Design the mount for the rear emergency-stop button of a walking-pace test vehicle. The button comes in a plastic enclosure 68 × 68 mm. Four M4 × 8 screws, put in from inside, go through its 2.5 mm floor at the corners of a 54 × 40 mm rectangle.

It stands on the frame's rear tube, which is aluminium 6061, 40 mm wide, with 3 mm walls. Taking the middle of the tube's top as datum, the enclosure is centred there, with the 54 mm spacing along the tube and the 40 mm spacing across it. To one side, another fitting begins 48 mm from the datum.

People hit such buttons hard: allow 500 N, even on the enclosure's edge. It stays outdoors in ash and rain. Two are needed a year.

Across the tube the screws lie 20 mm from the middle, exactly at its outer faces, so they can't be tapped into the tube itself. A separate plate has to carry the threads.

It is a 68 mm square, like the enclosure, laser-cut from 6061-T6, tapped M4 in four places and welded on the tube. Its thickness follows from the screws: 8 mm less the 2.5 mm floor leaves 5.5, so a 6 mm plate uses all of that thread and the screw ends 0.5 mm short of the tube.

The plate overhangs the tube by 14 mm on each side. A blow of 500 N on that edge gives 7 N m at the tube's face. Two screw holes leave 60 mm of width there: 60 × 6²/6 = 360 mm³ sees 19 MPa. The corners have a 5 mm radius.

Weld the plate only along its two ends, across the tube's top. The threads open right at the tube's side faces, and a seam under the overhang would run into them. Two 3 mm fillets, each 40 mm long with a throat of 2.1 mm, are enough: the same blow gives 17 N m about the tube's middle, and 2 × 2.1 × 40²/6 = 1120 mm³ sees 15 MPa.

The model, in build123d:

```python
"""Station seat. Welded on the rear end member, under the stop station."""

from build123d import *

STATION = (68, 68, 53)
STATION_FEET = (54, 40)
STATION_SEAT_T = 6
DOWN = (Align.CENTER, Align.CENTER, Align.MAX)


def grid_of(size, x=0, y=0, z=0):
    """Places at the corners of a rectangle; at two only if it has no width."""
    return [Pos(x + a, y + b, z) for a in sorted({-size[0] / 2, size[0] / 2}) for b in sorted({-size[1] / 2, size[1] / 2})]


def drill(places, d, depth):
    """Holes that run down from each place."""
    with Locations(*places):
        Cylinder(d / 2, depth, align=DOWN, mode=Mode.SUBTRACT)


with BuildPart() as seat:
    with BuildSketch():
        RectangleRounded(*STATION[:2], 5)
    extrude(amount=STATION_SEAT_T)
    drill(grid_of(STATION_FEET[::-1], z=STATION_SEAT_T), 4, STATION_SEAT_T)

result = seat.part
```
